This panel closes the opening in a robot forearm's cover and carries the fittings. Datum: the conduit gland's axis and the forearm's rim. The opening starts 90 mm ahead of the axis, 54 mm wide in the roof (inside face 162 mm up), and runs down the rear wall, about 46 mm behind, widening 3° a side to 71 mm at the rim.

Two M4 threads lie 33 mm behind the axis, 38 mm to each side. Brackets support the panel from below at 159.3 mm, where an M32 gland clamps through.

On top go a 16 mm socket, two 12 mm air unions and a 12 mm lamp. Behind go a 22 mm push button, a circuit board on four standoffs at 38 × 36 mm, and two motor leads, 22 and 55 mm up, whose plugs need 25 mm holes. We build 400 a year.

One strip of 1.9 mm S355, laser cut and bent twice, makes roof, rear leg and foot. Its top face lies at 161.2 mm, 0.8 mm under the cover's roof, and rests on the brackets.

The top is 64 mm wide and starts 97 mm ahead of the gland, so it laps under the roof on three sides of the opening. The rear leg stands in the opening itself, so it has to be narrower. It follows the flare from 52 to 68 mm and leaves a little over 1 mm at each edge. The foot turns forward and spreads to 88 mm to reach the two screws.

The gland gets a 32.5 mm hole, and the round fittings 0.3 mm of play. On the leg the order from below is two 25 mm lead holes, the board's four holes at 70 and 108 mm, then the button at 135 mm, where a hand finds it.

The part in build123d (millimetres):

```python
"""User panel: z = 0 is the forearm's rim, x runs to the rear, and the gland's axis stands at x = 283."""

import math
from dataclasses import dataclass
from build123d import *

SHEET, BEND_R = 1.9, 2  # panels
THREAD = {3: (0.5, 2.5, 3.4), 4: (0.7, 3.3, 4.5), 5: (0.8, 4.2, 5.5), 6: (1, 5, 6.6), 8: (1.25, 6.8, 9)}


@dataclass(frozen=True)
class Holes:
    """Like holes at points (x, y), entered at height z and drilled along way (-1 down, 1 up)."""
    at: tuple
    z: float
    way: int
    d: float
    depth: float
    kind: str = "drill"  # drill, tap or ream
    blind: bool = False
    cbore: tuple = ()  # diameter and depth
    sink: float = 0  # chamfer at the mouth

    @property
    def core(self):
        return {"drill": self.d, "tap": THREAD.get(self.d, (0, 0))[1], "ream": self.d - 0.2}[self.kind]

    @property
    def core_depth(self):
        return self.depth + (self.blind and {"drill": 0, "tap": 3 * THREAD.get(self.d, (0,))[0], "ream": 1}[self.kind])


def polar(r, angle, x=0):
    return x + r * math.cos(math.radians(angle)), r * math.sin(math.radians(angle))


def circle_of(count, pcd, start=0, x=0):
    return tuple(polar(pcd / 2, start + 360 * k / count, x) for k in range(count))


def both_sides(*points):
    return tuple((x, side * y) for x, y in points for side in (-1, 1))


def clear(d):
    return THREAD[d][2]


@dataclass(frozen=True)
class Motor:
    side: float
    flange: float
    stator: float  # flange's face to the stator's end
    encoder: float
    pilot: float
    pilot_h: float
    pcd: float
    screws: int
    screw: int
    shaft: float
    shaft_l: float
    plug_z: float  # height of the power plug

    def holes(self, x=0):
        return circle_of(self.screws, self.pcd, 45, x)


MOTOR_60 = Motor(60, 8, 88, 30, 50, 3, 70, 4, 5, 14, 30, 70)
RIM_H = 77
MOTOR_PAD_H = 29
FORE_GLAND_X = 283
USER_SCREW = (316, 38)
FORE_PANEL_TAPS = Holes(both_sides(USER_SCREW), RIM_H, -1, 4, 10, "tap", True)
COVER_H = 164.5
COVER_WALL = 2.5
GLAND_THREAD = 32
USER_TOP = COVER_H - COVER_WALL - 0.8  # the user panel's top face, above the rim
USER_FRONT, USER_REAR, USER_W, USER_LEG_W, USER_WIDE_TO = 186, 327, 64, 52, 309
USER_FOOT_X, USER_FOOT_TO, USER_FOOT_W, USER_HEEL_W = 310, 322, 88, 68  # the leg widens to its heel with the cover's window
USER_SOCKET_AT, USER_UNIONS_AT, LAMP_AT, BUTTON_Z = (206, 0), ((245, -12), (240, 11)), (224, -13), 135
GROMMET_HOLE = 25
STANDOFF_D = 4.2
BOARD_MARGIN = 4
BRAKE_BOARD = (46, 44)
BRAKE_BOARD_Z = 89
USER_SOCKET = (16, 20, 15, 19, 14)
UNION = (12, 15, 13, 14, 16)
BUTTON = (22, 28, 28, 27, 20)
LAMP = (12, 16, 8, 14, 16)
PANEL_PLAY = 0.3
USER_LEG = Plane((USER_REAR, 0, 0), (0, 0, 1), (1, 0, 0))  # the user panel's rear face: (height, y)
GROMMETS_AT = tuple((MOTOR_PAD_H + z - RIM_H, 0) for z in (MOTOR_60.plug_z, MOTOR_60.stator + MOTOR_60.encoder / 2))


def board_holes(size, middle=0):
    return both_sides(*((middle + side * (size[0] / 2 - BOARD_MARGIN), size[1] / 2 - BOARD_MARGIN) for side in (-1, 1)))


USER_TOP_HOLES = (((FORE_GLAND_X, 0), GLAND_THREAD + 0.5), (USER_SOCKET_AT, USER_SOCKET[0] + PANEL_PLAY), (LAMP_AT, LAMP[0] + PANEL_PLAY), *((p, UNION[0] + PANEL_PLAY) for p in USER_UNIONS_AT))
USER_LEG_HOLES = (((BUTTON_Z, 0), BUTTON[0] + PANEL_PLAY), *((p, GROMMET_HOLE) for p in GROMMETS_AT), *((p, STANDOFF_D) for p in board_holes(BRAKE_BOARD, BRAKE_BOARD_Z)))


def punch_through(plane, holes, depth):
    with BuildSketch(plane) as punches:
        for at, d in holes:
            with Locations(at):
                Circle(d / 2)
    extrude(punches.sketch, depth, mode=Mode.SUBTRACT)


def folded(points, t=SHEET, r=BEND_R):
    """The section of a sheet folded square; points follow one face, and the metal lies to their left."""
    ways = [(Vector(b) - Vector(a)).normalized() for a, b in zip(points, points[1:])]
    left = [Vector(-w.Y, w.X) * t for w in ways]
    other = [Vector(p) + sum(left[max(k - 1, 0):k + 1], Vector()) for k, p in enumerate(points)]
    with BuildSketch() as section:
        with BuildLine():
            Polyline(*points, *other[::-1], close=True)
        make_face()
        for k in range(1, len(points) - 1):
            turns_left = ways[k - 1].cross(ways[k]).Z > 0
            fillet(section.vertices().sort_by_distance(Vector(points[k]))[0], r + t * turns_left)
            fillet(section.vertices().sort_by_distance(other[k])[0], r + t * (not turns_left))
    return section.sketch


def flanks(*rows):
    """The corners of a strip about the x axis; rows are (x, width) with x rising."""
    return [(x, side * width / 2) for side in (-1, 1) for x, width in rows[::-side]]


with BuildPart() as panel:
    with BuildSketch(Plane.XZ):
        add(folded([(USER_FOOT_X, 0), (USER_REAR, 0), (USER_REAR, USER_TOP), (USER_FRONT, USER_TOP)]))
    extrude(amount=USER_HEEL_W / 2, both=True)
    with BuildSketch(USER_LEG):
        Polygon(*flanks((0, USER_HEEL_W), (SHEET + BEND_R, USER_HEEL_W), (USER_TOP - SHEET - BEND_R, USER_LEG_W), (USER_TOP, USER_LEG_W)), align=None)
    extrude(amount=USER_FRONT - USER_REAR, mode=Mode.INTERSECT)
    for x0, x1, width, z in ((USER_FRONT, USER_WIDE_TO, USER_W, USER_TOP - SHEET), (USER_FOOT_X, USER_FOOT_TO, USER_FOOT_W, 0)):
        with BuildSketch(Plane(((x0 + x1) / 2, 0, z))):
            RectangleRounded(x1 - x0, width, 3)
        extrude(amount=SHEET)
    punch_through(Plane.XY.offset(USER_TOP), USER_TOP_HOLES, -SHEET)
    punch_through(USER_LEG, USER_LEG_HOLES, -SHEET)
    punch_through(Plane.XY, [(p, clear(4)) for p in FORE_PANEL_TAPS.at], SHEET)

result = panel.part
```
